Rear left arm of a folding drone, 200,000 a year: it houses motor and gear, and folds by hand through 100.5 degrees. Datum in mm: rotor axis z, hull toward -x, z 0 at the lower edge.

- Hull pivot at (-67.5, -3.8, 3.2), leaning 6 degrees from the rotor axis, mainly toward -y. Tapered post, 7.2 across at its foot and 5 high. A rubber ring, 5.5 x 1, presses from above; the hull leaves 7.85 over the arm's underside there.
- A sprung nose beside the pivot must click at both ends of travel, where the hull stops the arm.
- Motor 7 x 20, axis at z 6.3, from x -9.4 to -29.4. It needs air, and a pad 1.5 thick presses it down. Its two leads, 0.7 thick, leave the arm beside the pivot, on the -y side.
- Gear 14.9 across, top at z 9.45; its 4 mm neck comes out on top.
- A cover closes the arm from below, with 1.4 mm screws at (-8.4, ±5.1), (-42, 0) and (9.25, 0).
- Guard recess in the outer side, 5 x 3.4, 0.8 deep at its middle.
- Lift 0.44 N; 12 N in a dropped parcel.

Motor and gear come in from below, so the arm is a channel, open underneath, that ends in a round pod 20 mm across. In ABS with 1 mm walls it is light and leaves a simple mould drawn along the rotor axis.

The pivot leans 6 degrees from that direction. I therefore taper root and bore by 6.5 degrees, and both still come out without a slide. The bore clears the post by 0.1 mm. Two grooves, 0.35 mm deep and 100.5 degrees apart, take the sprung nose, and the ring lies in a seat 0.5 mm deep on top. If both grooves were alike, one flank of the groove for the folded arm would be undercut by 0.35 degrees, which makes 0.065 mm across the groove over the root's height. I therefore set that flank back as it rises, so that the groove is 0.15 mm wider at the top than at the foot and the flank has 0.46 degrees of draft. The opposite flank, which keeps the arm from swinging open, stays as it is.

Two ribs pass 0.1 mm over the motor and keep it down in a crash. A third, at z 10.9, squeezes the pad to 1.1 mm. Eight vents lie above the motor. The roof has a 4.6 mm hole for the gear's neck.

Two of the four screw bosses stand in the corners between arm and pod, the other two inside the walls. At the outer side the pod swells to x 12.1, which gives depth for the guard's recess.

The model, in FreeCAD:

```python
"""Rear left arm."""

import math
import FreeCAD as App
import Part
from FreeCAD import Vector

THIN = 1.0  # the arm's walls
RIB = 1.2  # ribs, and the floor of the cover
RIB_DRAFT = 0.5
PILOT = 1.1  # for thread-forming screws of 1.4
TAIL_FLOOR_Z = 7.3
POST_D = 7.2
ROOT_PLAY = 0.05  # under the root
ROOT_RING = (5.5, 1)
RING_SEAT = 0.5
RING_SEAT_D = ROOT_RING[0] + 2 * ROOT_RING[1] + 0.3  # the seat centres the ring while the hull is open
ROOT_R, ROOT_CONE = 5.7, 6.5  # root and bore taper by more than the lean, so that they leave a mould drawn along the rotor axis
POD, HEADING, LEAN = (81.5, 56.3, 2), 15, 6
PIVOT, ROOT_H, FOLD = (17.3, 35.6), 7.6, -100.5
RISE, BELLY = 0.038, 0.018
RAMP, STEP, COVER_SCREW = (-49.5, -55), -53.5, -42
INNER = ((-50, -4.7), (-58, -5.1), (-67.5, -7.5))
OUTER = ((-58, 4.7), (-64, 3.8), (-70, 0))
NOTCH, BRACE = -25, 52
ARM_W, ARM_H, ARM_DRAFT = 9.4, 11.7, 1.5
VENT_X, VENT_PITCH, VENT_Y, VENT_D = -12.4, 4.1, 1.8, 2.6
POD_R, POD_TOP_R, POD_H = 10, 9.55, 12.5
RIM_R, RIM_IN_R, RIM_Z, DECK_Z = 8.3, 6.6, 14.7, 13.2
BULGE_X, BULGE_R, BULGE_H = 4.7, 7.4, 6.6
GUARD_W, GUARD_H, GUARD_DEPTH = 5, 3.4, 0.8  # recess for a guard's clip
EAR, EAR_D, EAR_H, EAR_BOSS_D = (-8.4, 5.1), 3.8, 4, 2.9
COVER_SCREW_L = 8
POD_SCREW_X, POD_SCREW_L, POD_BOSS_D, SKIRT = 9.25, 5, 2.8, 0.9  # at the pod's outer end a screw draws the cover on to a ledge in the wall
DETENT_DEPTH = 0.35
DETENT_FLARE = 0.02  # per mm of height, by which one flank of the folded rear arm's groove is set back to leave the mould
MOTOR_D = 7
MOTOR_L = 20
MOTOR_X = -9.4
MOTOR_Z = 6.3
RUBBER_GAP = 1.1
MOTOR_PAD_X, MOTOR_PAD_Z = VENT_X - 1.5 * VENT_PITCH, MOTOR_Z + MOTOR_D / 2 + RUBBER_GAP
NECK_D = 4
MIRROR = (1, -1)


def tan(degrees):
    return math.tan(math.radians(degrees))


def place(x, y, z, turn=0):
    """A position, turned about the upright axis."""
    return App.Placement(Vector(x, y, z), App.Rotation(Vector(0, 0, 1), turn))


def lines(points):
    """Straight edges from each point to the next."""
    return [Part.makeLine(Vector(*a), Vector(*b)) for a, b in zip(points, points[1:])]


def arc(a, b, c):
    return Part.Arc(Vector(*a), Vector(*b), Vector(*c)).toShape()


def rounded(a, corner, b, radius):
    """Start, middle and end of the arc that rounds a corner between a and b."""
    u, v = (a - corner).normalize(), (b - corner).normalize()
    half = u.getAngle(v) / 2
    reach = radius / math.tan(half)
    middle = (u + v).normalize() * (radius / math.sin(half) - radius)
    return [corner + u * reach, corner + middle, corner + v * reach]


def inset(points, by):
    """The outline that runs parallel inside another, seen from above."""
    flat = [Vector(p[0], p[1], 0) for p in points]
    sense = math.copysign(1, sum(a.cross(b).z for a, b in zip(flat, flat[1:] + flat[:1])))
    inward = [Vector(0, 0, sense).cross(b - a).normalize() for a, b in zip(flat[-1:] + flat, flat)]
    moved = [p + (m + n) * (by / (1 + m.dot(n))) for p, m, n in zip(flat, inward, inward[1:] + inward[:1])]
    return [(q.x, q.y, *p[2:]) for p, q in zip(points, moved)]


def level(points, z):
    return [(p[0], p[1], z) for p in points]


def faceted(*rings):
    """A solid with straight sides from each ring of corners to the next."""
    return Part.makeLoft([Part.Wire(lines(ring + ring[:1])) for ring in rings], True, True)


def prism(points, z0, z1, draft=0.0, at=None):
    """An outline, true at height `at`, that narrows upward by the draft (downward, if that is negative)."""
    at = z0 if at is None else at
    return faceted(*[level(inset(points, (z - at) * tan(draft)), z) for z in (z0, z1)])


def block(x0, x1, y0, y1, z0, z1, draft=0.0, at=None):
    return prism([(x0, y0), (x1, y0), (x1, y1), (x0, y1)], z0, z1, draft, at)


def peg(x, y, tip, root, d, draft=RIB_DRAFT, seam=0):
    """An upright boss or core pin, d across at its tip and wider toward its root; seam: the direction in which its seam lies."""
    length = abs(root - tip)
    cone = Part.makeCone(d / 2, d / 2 + length * tan(draft), length)
    upright = App.Rotation(Vector(1, 0, 0), 0 if root > tip else 180)
    cone.Placement = place(x, y, tip, seam) * App.Placement(Vector(0, 0, 0), upright)
    return cone


def pilot(x, y, mouth, depth):
    """The cored hole for a thread-forming screw; its size holds at half its depth."""
    return peg(x, y, mouth + depth, mouth - 0.1, PILOT - depth * tan(0.7), 0.7)


def across_y(profile, y0, y1):
    return faceted(*[[(x, y, z) for x, z in profile] for y in (y0, y1)])


def pod_place():
    turn = App.Rotation(Vector(1, 0, 0), -LEAN) * App.Rotation(Vector(0, 0, 1), HEADING)
    return App.Placement(Vector(*POD), turn)


def root_place():
    """The pivot on the underside of the left arm's root, square to the hull, as seen from the arm."""
    return pod_place().inverse() * place(*PIVOT, TAIL_FLOOR_Z + ROOT_PLAY)


def root_height(above, x, y):
    """Height of the arm's point x, y that lies so far above the root's underside."""
    root = root_place()
    normal = root.Rotation.multVec(Vector(0, 0, 1))
    origin = root.Base + normal * above
    return origin.z - (normal.x * (x - origin.x) + normal.y * (y - origin.y)) / normal.z


def back_z(x):
    return ARM_H - (x + POD_R - 1) * RISE


def belly_z(x):
    return max(0, -(x + POD_R + 1) * BELLY)


def neck_cut(above, ends, run, rise):
    """What lies over (or under) the flat neck and the slope that leads to it; ends: where the slope starts at the front and the rear side."""
    middle, skew = sum(ends) / 2, (ends[1] - ends[0]) / ARM_W
    corners = [(middle - 14 * skew, -14), (middle + 14 * skew, 14), (-95, 14), (-95, -14)]
    return faceted(*[[(x + run * k, y, root_height(above, x + run * k, y) + rise * k) for x, y in corners] for k in (0, 1)])


def under_arm():
    """What lies under the arm's lower edge."""
    profile = [(40, 0), *[(x, belly_z(x)) for x in (-POD_R - 1, -100)], (-100, -40), (40, -40)]
    return [across_y(profile, -40, 40), neck_cut(0, (STEP, STEP), 12, -24)]


def beam(wall=0.0):
    """The arm from the pod to the root, reaching below its lower edge; with a wall, the channel in it."""
    def outline(z):
        inner, outer = [[(x, y - math.copysign(wall * steep + z * tan(ARM_DRAFT), side[0][1]), z) for (x, y), steep in zip(side, (1, 1.05, 1.15))] for side in (INNER, OUTER)]
        straight = lines([inner[0], (-5, *inner[0][1:]), (-5, *outer[0][1:]), outer[0]])
        return Part.Wire([*straight, arc(*outer), *lines([outer[-1], inner[-1]]), arc(*inner[::-1])])

    body = Part.makeLoft([outline(0), outline(22)], True, True)
    over = faceted(*[[(x, -14, back_z(x) - wall), (x, 14, back_z(x) - wall), (x, 14, 40), (x, -14, 40)] for x in (0, -90)])
    return body.cut(over).cut(neck_cut(ROOT_H - wall, [x + wall / 3 for x in RAMP], 16, 10))


def channel():
    """The room in the arm; it ends at an upright face before the root."""
    x, y, z = root_place().Base
    return beam(THIN).cut(peg(x, y, z - 7, 20, 2 * ROOT_R - 0.1, seam=180))


def bulge(radius, x, height, base):
    """The pod's egg-shaped swelling, whose flanks run into a circle of radius `base`."""
    flank = math.acos((base - radius) / x)
    c, s = math.cos(flank), math.sin(flank)
    corners = [(x + radius * c, -radius * s), (x + radius * c, radius * s), (base * c, base * s), (-2, 0), (base * c, -base * s)]
    rings = []
    for z in (0, height):
        by = z * tan(2)
        r = radius - by
        start, end = (x + r * c, -r * s, z), (x + r * c, r * s, z)
        sides = lines([end, *level(inset(corners, by)[2:], z), start])
        rings.append(Part.Wire([arc(start, (x + r, 0, z), end), *sides]))
    return Part.makeLoft(rings, True, True)


def pod_room(wall=THIN):
    profile = [(0, 0), (POD_R - wall, 0), (POD_TOP_R - wall, POD_H - wall), (RIM_IN_R + 0.6, DECK_Z - wall), (0, DECK_Z - wall)]
    section = Part.Wire(lines([(x, 0, z) for x, z in profile + profile[:1]]))
    room = Part.Face(section).revolve(Vector(0, 0, 0), Vector(0, 0, 1), 360)
    return room.fuse(bulge(BULGE_R - wall, BULGE_X - GUARD_DEPTH, BULGE_H - wall, POD_R - wall - 0.15))


def cover_seat():
    """The rebate in the pod's swelling."""
    return bulge(BULGE_R - SKIRT, BULGE_X, RIB, POD_R - THIN - 0.15)


def root_cone(radius, z0, z1):
    cone = Part.makeCone(radius - z0 * tan(ROOT_CONE), radius - z1 * tan(ROOT_CONE), z1 - z0, Vector(0, 0, z0))
    return cone.transformed(root_place().toMatrix())


def detent_nose(tip, z0, z1, flare=0.0):
    """A blunt wedge toward +x that slopes with the root; its tip is at x = tip where z = 0. With a flare, its flank on -y moves out as it rises."""
    return faceted(*[[(tip + z * tan(ROOT_CONE) - back, y - flare * z * (y < 0), z) for back, y in ((0, -0.25), (0, 0.25), (1.5, 1.75), (1.5, -1.75))] for z in (z0, z1)])


def arm_vents():
    return [peg(VENT_X - k * VENT_PITCH, side * VENT_Y, 9.9, 17, VENT_D - 0.05) for k in range(4) for side in MIRROR]


def deck_openings():
    def polar(r, degrees):
        return Vector(r * math.cos(math.radians(degrees)), r * math.sin(math.radians(degrees)), 0)

    r, half = RIM_IN_R - 0.8, 1.1 / 2
    outline = Part.Wire([
        arc(polar(r + half, 0), polar(r + half, 20), polar(r + half, 40)),
        arc(polar(r + half, 40), polar(r, 40) + polar(half, 130), polar(r - half, 40)),
        arc(polar(r - half, 40), polar(r - half, 20), polar(r - half, 0)),
        arc(polar(r - half, 0), polar(r, 0) + polar(half, -90), polar(r + half, 0)),
    ])
    slot = Part.Face(outline).extrude(Vector(0, 0, 3))
    openings = [Part.makeCylinder(NECK_D / 2 + 0.3, 3, Vector(0, 0, DECK_Z - 2))]
    for start in (40, 160, 280):
        openings.append(slot.transformed(place(0, 0, DECK_Z - 2, start).toMatrix()))
    return openings


def cover_screws():
    return [EAR, (EAR[0], -EAR[1]), (COVER_SCREW, 0)]


def notch_place():
    """Where the motor's leads leave the neck, close beside the root; y runs round the pivot."""
    x, y, z = root_place().Base
    return place(x, y, z + 1.9, NOTCH) * place(ROOT_R + 0.3, 0, 0)


def lead_notch():
    return block(-1, 1, -4, 4, -9, 1.4, 1, at=1).transformed(notch_place().toMatrix())


def left_arm():
    root = root_place()

    motor_seat = Part.makeCylinder(MOTOR_D / 2 + 0.1, MOTOR_L + 0.1, Vector(MOTOR_X + 0.05, 0, MOTOR_Z), Vector(-1, 0, 0))
    webs = []
    for k in (0.5, 2.5):  # they keep the motor over its saddles in a crash
        x = VENT_X - k * VENT_PITCH
        webs.append(block(x - RIB / 2, x + RIB / 2, -5, 5, MOTOR_Z + 2.2, 20, -RIB_DRAFT).cut(motor_seat))
    webs.append(block(MOTOR_PAD_X - RIB / 2, MOTOR_PAD_X + RIB / 2, -5, 5, MOTOR_PAD_Z, 20, -RIB_DRAFT))  # carries the pad that presses it down
    webs.append(peg(COVER_SCREW, 0, belly_z(COVER_SCREW) + EAR_H, 22, EAR_BOSS_D))
    brace = block(4, 14, -RIB, RIB, -2, 12, -RIB_DRAFT)  # behind the wall that meets the open stop
    webs.append(brace.transformed(place(*root.Base, BRACE).toMatrix()))
    y = -math.copysign(1, NOTCH)
    webs.append(block(root.Base.x + 4.5, STEP + 3, y - 0.8, y + 0.8, -2, 20, -RIB_DRAFT))  # third web of the neck, beside the leads
    ribs = webs[0].fuse(webs[1:]).common(beam(THIN / 2)).cut(under_arm())

    # inside, the ears' bosses taper the other way
    ear_backs = [peg(EAR[0], side * EAR[1], EAR_H, ARM_H, EAR_BOSS_D + 0.2, 0.7, seam=180) for side in MIRROR]
    ear_backs.append(peg(POD_SCREW_X, 0, RIB, POD_H, POD_BOSS_D))
    room = pod_room(THIN / 2).fuse(beam(THIN / 2))
    ear_backs = [back.common(room) for back in ear_backs]

    # the pod's section, drawn on the arm's side so that the arm hides the seam
    profile = [(0, 0), (POD_R, 0), (POD_TOP_R, POD_H), (RIM_R + 0.15, POD_H + 0.5), (RIM_R, RIM_Z), (RIM_IN_R, RIM_Z),
               (RIM_IN_R - 0.15, DECK_Z), (4, DECK_Z), (3.7, DECK_Z + 0.3), (0, DECK_Z + 0.3)]
    section = [Vector(-x, 0, z) for x, z in profile]
    shoulder = rounded(*section[1:4], 0.5)
    rim = rounded(*section[3:6], 0.5)
    outline = Part.Wire([
        *lines([section[0], section[1], shoulder[0]]),
        arc(*shoulder),
        *lines([shoulder[2], section[3], rim[0]]),
        arc(*rim),
        *lines([rim[2], *section[5:], section[0]]),
    ])
    body = Part.Face(outline).revolve(Vector(0, 0, 0), Vector(0, 0, 1), 360)
    body = body.fuse([bulge(BULGE_R, BULGE_X, BULGE_H, POD_R - 0.15), beam()])
    for side in MIRROR:
        body = body.fuse(peg(EAR[0], side * EAR[1], ARM_H - 2.4, EAR_H, EAR_BOSS_D, 0.7))
        body = body.fuse(Part.makeCone(EAR_BOSS_D / 2, 0.7, 0.9, Vector(EAR[0], side * EAR[1], ARM_H - 2.4)))
    body = body.cut([pod_room(), cover_seat(), channel(), *under_arm()])
    body = body.fuse(Part.makeCompound([ribs, *ear_backs]).Solids + [root_cone(ROOT_R, 0, ROOT_H)])

    body = body.cut([peg(EAR[0], side * EAR[1], EAR_H, -1, EAR_D + 0.2, 0.7) for side in MIRROR])
    body = body.cut([pilot(x, y, belly_z(x) + EAR_H, COVER_SCREW_L + 0.7 - EAR_H) for x, y in cover_screws()])
    body = body.cut(pilot(POD_SCREW_X, 0, RIB, POD_SCREW_L + 0.7 - RIB))
    body = body.cut([root_cone(POST_D / 2 + 0.1, -1, ROOT_H + 1), lead_notch(), *deck_openings(), *arm_vents()])
    ring_seat = peg(0, 0, ROOT_H - RING_SEAT, ROOT_H + 1, RING_SEAT_D, 30)
    body = body.cut(ring_seat.transformed(root.toMatrix()))
    body = body.cut([detent_nose(DETENT_DEPTH - ROOT_R, -1, ROOT_H + 1, flare).transformed((root * place(0, 0, 0, -turn)).toMatrix())
                     for turn, flare in ((0, 0), (FOLD, DETENT_FLARE))])
    body = body.cut(block(BULGE_X + BULGE_R - GUARD_DEPTH - 0.2, 15, -GUARD_W / 2, GUARD_W / 2, BULGE_H - GUARD_H, 8, -1))
    x, y = min(RAMP) - 1, 0.5
    body = body.cut(peg(x, y, root_height(ROOT_H - 0.35, x, y), 20, 1.3))  # dimple on the neck
    return body.removeSplitter()


result = left_arm()
Part.show(result)
```
